Five spring ball plungers press down on five sliding stems in the carriage of a hand exoskeleton. This part holds the plungers on top of the carriage, at a depth that nobody has to adjust.

Datum is the middle of the carriage's flat top, which is 64 mm across and 11 mm fore and aft. The plungers stand at 0, ±11 and ±22 mm across. Each has a plain body 8 mm in diameter and 9 long, with a rim 8.5 × 1 mm at its ball end. The rim's upper face must lie level with the carriage's top; the carriage has pockets for the rims. M2.5 threads are at ±29 mm.

The springs push up with at most 45 N each on the middle three and 22 N on the outer two. There is 8.3 mm of free height, and 1 mm of overhang is allowed, except at the right end, where the light band and the cover's lip stand only 0.7 mm beyond the carriage. We build 150 a year.

The rims set the depth if they bear against a flat underside, so I make a plain bar that lies on the carriage, with the plungers pressed in from below up to their rims.

It is milled from 6061-T6, 64 × 11 × 5 mm with round ends. Underside and bores are cut in one set-up, so the rims seat square. The rim overlaps the 8 mm bore by only 0.25 mm all round, so I break the bore's edge by just 0.1 mm; a normal chamfer would take the seat away.

All five springs together lift with 179 N, held by two screws 58 mm apart. In the middle that makes about 1.6 N m, and beside the bore only 3 mm of width is left: 1,616 / 12.5 mm³ is 129 MPa, about half of what 6061-T6 bears. The screw holes are 2.9 mm, loose enough for the rims in their pockets to place the bar.

CAD program (CadQuery, mm):

```python
"""Plunger bar. From its underside, which lies on the carriage; the plungers' rims locate it there."""

import cadquery as cq

FREE_M2_5 = 2.9
PITCH = 11
ROW = [PITCH * k for k in range(-2, 3)]
LATCH_L = 11
PLUNGER_D = 8
PLUNGER_EDGE = 0.1  # its seat's edge is only broken, for the rim bears there
PLUNGER_BAR_HALF = 32
PLUNGER_BAR_T = 5
BAR_SCREW_X = 29

PLUNGERS, BAR_SCREWS = [(x, 0) for x in ROW], [(side * BAR_SCREW_X, 0) for side in (-1, 1)]  # in the plunger bar

bar = (
    cq.Workplane("XY")
    .slot2D(2 * PLUNGER_BAR_HALF, LATCH_L)
    .extrude(PLUNGER_BAR_T)
    .faces("<Z")
    .workplane(origin=(0, 0, 0))
    .pushPoints(PLUNGERS)
    .cskHole(PLUNGER_D, PLUNGER_D + 2 * PLUNGER_EDGE, 90)
    .pushPoints(BAR_SCREWS)
    .hole(FREE_M2_5)
)

result = bar
```
